A bought E10 lamp socket has to be held in the nose of a see-through case, and pupils should still see the socket and its wires. The case is split through the lamp's axis, so this seat is laid in before the case closes.

Datum: outer face of the nose wall, positive inward.

- Wall: 2.2 mm thick. Hole 12.95 mm, with two notches 3.15 mm wide, 14.2 mm across, lying on the split.
- Socket: 10.5 mm across, from −7.6 to 2.9 mm. Two ears, 4 mm wide and 0.5 mm thick, reach 8 mm from the axis at its rear, at right angles to the notches. They are to rest behind the wall.
- Behind the socket: an insulator 8 mm across, and a solder tag 2 mm wide, 4.3 mm off the axis toward one notch.
- Guard in front: 20.6 mm inside at the wall.

The seat must resist the twist of fingers changing a 1.9 W lamp. 50,000 a year.

Clear polycarbonate keeps the socket in view and tolerates a small lamp's warmth. The seat is injection moulded, parted along its axis to free the groove, with a slide from each end for the bore.

A groove 2.45 mm wide around a 12.8 mm neck takes the nose wall. Once the case is shut, the seat can't move along its axis. Two 3 mm keys bridge the groove and sit in the wall's notches, so it can't turn either.

The socket enters a 10.65 mm bore from the front and stops at a step 8.9 mm in. Slits 4.2 mm wide let its ears pass through the sides. They stop the socket turning in the seat and place the ears just behind the wall, which then takes any pull on the lamp. Behind the step the bore narrows to 8.4 mm around the insulator, with a slot for the solder tag.

CAD program (CadQuery, mm):

```python
"""Lamp seat. z runs inward from its front end, which lies 6 mm in front of the nose wall's outer face."""

import cadquery as cq

RUN = 0.2
SLIP = 0.1
END_GAP = 0.15  # beside a face that must not bind
WALL = 2.2
TAG_W = 2
TAG_T = 0.4
SEAT_X, SEAT_L, SEAT_D, SEAT_NECK_D, SEAT_TAIL_BORE = -6, 14.8, 14, 12.8, 8.4
SEAT_COLLAR_T, SEAT_KEY_W = 1.2, 3  # collar and keys in the nose wall
SOCKET_X = -7.6
SOCKET_D = 10.5
SOCKET_L = 10.5
SEAT_BORE, SEAT_DEPTH = SOCKET_D + END_GAP, SOCKET_X + SOCKET_L - SEAT_X
SHELL_TAG_R = 4.3
SOCKET_EAR_W = 4


def rod(d, z0, z1):
    return cq.Workplane("XY", origin=(0, 0, z0)).circle(d / 2).extrude(z1 - z0)


neck, collar = -SEAT_X - SLIP, WALL + END_GAP - SEAT_X

# the nose wall lies in this groove, between two keys
keys = cq.Workplane("XY", origin=(0, 0, neck)).rect(3 * SEAT_D, SEAT_KEY_W).extrude(collar - neck)
groove = rod(2 * SEAT_D, neck, collar).cut(keys)

# room for the socket's solder tags
tag_reach = SHELL_TAG_R + TAG_T
tail = rod(SEAT_TAIL_BORE, 0, SEAT_L).union(
    cq.Workplane("XY").moveTo(-tag_reach / 2, 0).rect(tag_reach, TAG_W + RUN).extrude(SEAT_L)
)

# the socket slips in up to the step; its ears in the slits keep it from turning
socket = rod(SEAT_BORE, 0, SEAT_DEPTH).union(
    cq.Workplane("XY").rect(SOCKET_EAR_W + RUN, 2 * SEAT_D).extrude(SEAT_DEPTH)
)

result = (
    rod(SEAT_D, 0, collar + SEAT_COLLAR_T)
    .cut(groove)
    .union(rod(SEAT_NECK_D, 0, SEAT_L))
    .cut(tail)
    .cut(socket)
)
```
